A 28 mm conduit brings air and a signal to a robot's gripper, and ends at the ring of a rotary union that does not turn with the tool. Measured from the union's axis, the ring's rear face has two M6 threads 126 mm out and 20 mm apart, on a block that ends at 140 mm. The conduit's clamp stands on a 30 mm post with an M6 stud 8 mm long; hold the conduit's centre 220 to 230 mm from the axis and 45 to 55 mm behind the ring, level with the middle of the two threads. As the wrist moves, the conduit pulls with up to 50 N in any direction. The store is indoors and takes 1,500 of these a year.

The clamp has to sit out beyond the ring and behind it, which an angle of sheet does with one bend. I cut it from 3.04 mm S235, bend it and zinc-plate it.

The foot is 40 mm wide and lies on the ring's rear face under two M6 screws. It runs out past the block, and a 56 mm leg turns back toward the arm, its outer face 195 mm from the axis. With the 30 mm post, the conduit's centre comes to 225 mm. The leg's M6 thread is 49 mm behind the ring, in line with the middle of the two screws. The stud reaches through the sheet far enough for a jam nut.

The weakest place is the foot between its screw holes: in the worst direction, 50 N × 110 mm on 26.8 mm of remaining width gives 134 MPa, under 60% of yield.

CAD program (build123d, mm):

```python
"""Tool bracket."""

import math
from typing import NamedTuple
from build123d import *

PITCH = {3: 0.5, 4: 0.7, 5: 0.8, 6: 1, 8: 1.25, 10: 1.5, 12: 1.75, 16: 2, 20: 2.5, 24: 3, 27: 2}
CLEARANCE = {3: 3.4, 4: 4.5, 5: 5.5, 6: 6.6, 8: 9, 10: 11, 12: 13.5, 16: 17.5, 20: 22, 24: 26}
HEAD = {3: (5.5, 2.5), 4: (7, 3), 5: (8.5, 4), 6: (10, 5), 8: (13, 6), 10: (16, 8), 12: (18, 10), 16: (24, 14), 20: (30, 17), 24: (36, 19)}  # ISO 4762: diameter, key
SHEET_T, BEND_R = 3.04, 4


def sign(way):
    return 1 if way[0] == "+" else -1


def opposite(way):
    return "+-"[way[0] == "+"] + way[1]


def polar(radius, angle, about=(0, 0)):
    return (about[0] + radius * math.cos(math.radians(angle)), about[1] + radius * math.sin(math.radians(angle)))


def grid(us, vs):
    return [(u, v) for u in us for v in vs]


def corners(points, radius=0):
    """The outline of a polygon; a point's third number, or else radius, rounds its corner."""
    if sum(p[0] * q[1] - q[0] * p[1] for p, q in zip(points, points[1:] + points[:1])) < 0:
        points = points[::-1]
    arcs = []
    for before, p, after in zip(points[-1:] + points[:-1], points, points[1:] + points[:1]):
        a, b = (Vector(*p[:2]) - Vector(*before[:2])).normalized(), (Vector(*after[:2]) - Vector(*p[:2])).normalized()
        r = math.copysign(p[2] if len(p) > 2 else radius, a.cross(b).Z)
        arcs.append((p[0] - r * (a.Y + b.Y) / (1 + a.dot(b)), p[1] + r * (a.X + b.X) / (1 + a.dot(b)), r))
    return arcs


def oblong(u0, u1, v0, v1, radius=0):
    return corners([(u0, v0), (u1, v0), (u1, v1), (u0, v1)], radius)


def normals(outline):
    """The outward direction, in radians, of the straight that follows each corner."""
    return [math.atan2(q[1] - p[1], q[0] - p[0]) - math.acos((p[2] - q[2]) / math.dist(p[:2], q[:2])) for p, q in zip(outline, outline[1:] + outline[:1])]


def arcs_of(outline):
    """Each corner as its start, middle and end."""
    ways = normals(outline)
    for (u, v, r), a, b in zip(outline, ways[-1:] + ways[:-1], ways):
        turn = (b - a) % math.tau if r > 0 else -((a - b) % math.tau)
        yield [polar(r, math.degrees(a + turn * f), (u, v)) for f in (0, 0.5, 1)]


class Holes(NamedTuple):
    """Holes of one size. kind: drill, flat (a spot face or counterbore), ream or tap."""
    way: str
    top: float
    depth: float
    d: float
    spots: list
    kind: str = "drill"

    def drilled(self):
        """The drill's diameter, and the depth of its full diameter."""
        if self.kind == "tap":
            return round(self.d - PITCH[self.d] + 0.01, 1), self.depth + 2 * PITCH[self.d]
        return {16: 15.875, 20: 19.844, 24: 23.812}.get(self.d, self.d - 0.2) if self.kind == "ream" else self.d, self.depth


class Bolts(NamedTuple):
    """Socket screws that pass through grip and enter their threads at face."""
    way: str
    face: float
    grip: float
    size: int
    length: int
    spots: list

    @property
    def head(self):
        return self.face + sign(self.way) * self.grip

    def tapped(self, depth=None):
        return [Holes(self.way, self.face, depth or math.ceil(self.length - self.grip + 2 * PITCH[self.size]), self.size, self.spots, "tap")]

    def cleared(self, sunk=0, d=None):
        seats = [Holes(self.way, self.head + sign(self.way) * sunk, sunk, d or math.ceil(HEAD[self.size][0]) + 2, self.spots, "flat")] if sunk else []
        return seats + [Holes(self.way, self.head, self.grip + 1, CLEARANCE[self.size], self.spots)]

    def from_thread_side(self):
        return [Holes(opposite(self.way), self.face, self.grip + 1, CLEARANCE[self.size], self.spots)]

    def punched(self):
        return [(u, v, CLEARANCE[self.size]) for u, v in self.spots]


class Sheet(NamedTuple):
    """A flat of sheet on z = 0: holes and taps are (x, y, size), windows are outlines."""
    outline: list
    holes: list = []
    taps: list = []
    windows: list = []
    flanges: list = []


class Flange(NamedTuple):
    """A leg bent up from the middle of an edge; in the leg, y runs outward from the bend."""
    at: tuple
    heading: float
    width: float
    angle: float
    leg: Sheet
    t: float = SHEET_T
    radius: float = BEND_R


def leg(width, length, radius=6, **more):
    return Sheet(corners([(-width / 2, 0), (width / 2, 0), (width / 2, length, radius), (-width / 2, length, radius)]), **more)


UNION_LIP = 3
TOOL_BRACKET_BOLTS = Bolts("-z", UNION_LIP, SHEET_T, 6, 16, grid([126], (-8, 12)))
TOOL_BRACKET = Sheet(corners([(-108, -18, 6), (-188, -18), (-188, 22), (-108, 22, 6)]), [(-x, y, d) for x, y, d in TOOL_BRACKET_BOLTS.punched()], flanges=[Flange((-188, 2), 180, 40, 90, leg(40, 56, 12, taps=[(0, 42, 6)]))])


def point(axis, level, u=0, v=0):
    return Vector({"x": (level, u, v), "y": (u, level, v), "z": (u, v, level)}[axis[-1]])


def direction(way):
    return point(way, sign(way))


def on_face(way, level, at=(0, 0), turn=0):
    """A place on a face, with z along way and x along the face's first coordinate."""
    return Plane(point(way, level, *at), point(way, 0, 1, 0), direction(way)).location * Rot(0, 0, turn)


def wire(axis, level, outline):
    arcs, edges = [[point(axis, level, *p) for p in arc] for arc in arcs_of(outline)], []
    for arc, after, corner in zip(arcs, arcs[1:] + arcs[:1], outline):
        edges += [Edge.make_three_point_arc(*arc)] if corner[2] else []
        edges += [Edge.make_line(arc[2], after[0])] if (after[0] - arc[2]).length > 1e-6 else []
    return Wire(edges)


def prism(axis, outline, a, b):
    return Solid.extrude(Face(wire(axis, a, outline)), point(axis, b - a))


def rod(axis, d, a, b, at=(0, 0)):
    return Solid.make_cylinder(d / 2, abs(b - a), Plane(on_face("+" + axis[-1], min(a, b), at)))


def flange_root(flange):
    return Pos(*flange.at) * Rot(0, 0, flange.heading - 90)


def flange_place(flange):
    """Where a leg lies after bending, on its parent flat."""
    hinge = flange.t + flange.radius if flange.angle > 0 else -flange.radius
    return flange_root(flange) * Pos(0, 0, hinge) * Rot(flange.angle, 0, 0) * Pos(0, 0, -hinge)


def folded(sheet, t=SHEET_T):
    legs = [flange_place(f) * folded(f.leg, t) for f in sheet.flanges]
    with BuildPart() as piece:
        extrude(Face(wire("z", 0, sheet.outline)), t, dir=(0, 0, 1))
        for opening in [rod("z", d, 0, t, (x, y)) for x, y, d in sheet.holes + sheet.taps] + [prism("z", w, 0, t) for w in sheet.windows]:
            add(opening, mode=Mode.SUBTRACT)
        for f, bent in zip(sheet.flanges, legs):
            hinge = Axis((0, 0, t + f.radius), (1, 0, 0)) if f.angle > 0 else Axis((0, 0, -f.radius), (-1, 0, 0))
            add(flange_root(f) * Solid.revolve(Face(wire("y", 0, oblong(-f.width / 2, f.width / 2, 0, t))), abs(f.angle), hinge))
            add(bent)
    return piece.part


sheet = TOOL_BRACKET
t = SHEET_T

legs = [flange_place(f) * folded(f.leg, t) for f in sheet.flanges]
with BuildPart() as piece:
    extrude(Face(wire("z", 0, sheet.outline)), t, dir=(0, 0, 1))
    for opening in [rod("z", d, 0, t, (x, y)) for x, y, d in sheet.holes + sheet.taps] + [prism("z", w, 0, t) for w in sheet.windows]:
        add(opening, mode=Mode.SUBTRACT)
    for f, bent in zip(sheet.flanges, legs):
        hinge = Axis((0, 0, t + f.radius), (1, 0, 0)) if f.angle > 0 else Axis((0, 0, -f.radius), (-1, 0, 0))
        add(flange_root(f) * Solid.revolve(Face(wire("y", 0, oblong(-f.width / 2, f.width / 2, 0, t))), abs(f.angle), hinge))
        add(bent)

result = piece.part
```
